Inside a robot's shoulder drum, one plate carries a gear motor and a second carries the shaft and pinion that it drives. Three of these parts join the plates and must keep their bores in line.
- The facing sides of the plates are 35 mm apart.
- Each plate has a bored seat for the part, 9 mm across and 2 mm deep.
- An M4 × 12 screw enters from outside at each end, through the 4 mm of plate left behind the seat.
- Each part takes up to 50 N sideways, in either direction, as the arm lifts.
- The plates are taken apart for service, so the fit must go together by hand.
- Six are needed a year, three for each drum half.

An M4 screw in a clearance hole lets a plate shift by some tenths, which would put the pinion out of line. The location therefore comes from the outside diameter: 8.98 mm in a 9 mm seat, which still slides in by hand.

The length is 35 mm plus two seats of 2 mm, so 39 mm. I turn it from 6061 and face both ends, because the length sets the spacing of the plates. A 0.3 mm chamfer leads each end into its seat.

The screws reach 8 mm into the part. The M4 threads are 11 mm deep, and about 11 mm of solid metal stays between the two drillings. With 50 N across the 35 mm gap, each end bends with 50 × 17.5 = 0.9 N m, about 13 MPa.

CAD program (CadQuery, mm):

```python
"""Fitted pillar."""

import cadquery as cq

LEAD = 0.3  # lead-in on turned edges and seats
PITCH = {2: 0.4, 2.5: 0.45, 3: 0.5, 4: 0.7, 5: 0.8}  # ISO metric coarse
SLIDING = 0.02
PILLAR_D = 9
PILLAR_L = 35
PILLAR_THREAD = 9
PILLAR_SEAT = 2  # each end stands so deep in a plate's bored seat, which keeps the two plates in line
FITTED_PILLAR_L = PILLAR_L + 2 * PILLAR_SEAT


def tap(d, depth):
    """Blind thread up from the origin, drilled three pitches deeper and ending in the drill's point."""
    core = d - PITCH[d]
    drilled = depth + 3 * PITCH[d]
    return (
        cq.Workplane("XZ")
        .polyline([
            (0, 0),
            (d / 2, 0),
            (d / 2, depth),
            (core / 2, depth),
            (core / 2, drilled),
            (0, drilled + 0.3 * core),
        ])
        .close()
        .revolve(360, (0, 0), (0, 1))
    )


thread = tap(4, PILLAR_THREAD + PILLAR_SEAT)

pillar = (
    cq.Workplane("XY")
    .circle((PILLAR_D - SLIDING) / 2)
    .extrude(FITTED_PILLAR_L)
    .faces("|Z")
    .edges()
    .chamfer(LEAD)
    .cut(thread)
    .cut(thread.mirror("XY").translate((0, 0, FITTED_PILLAR_L)))
)

result = pillar
```
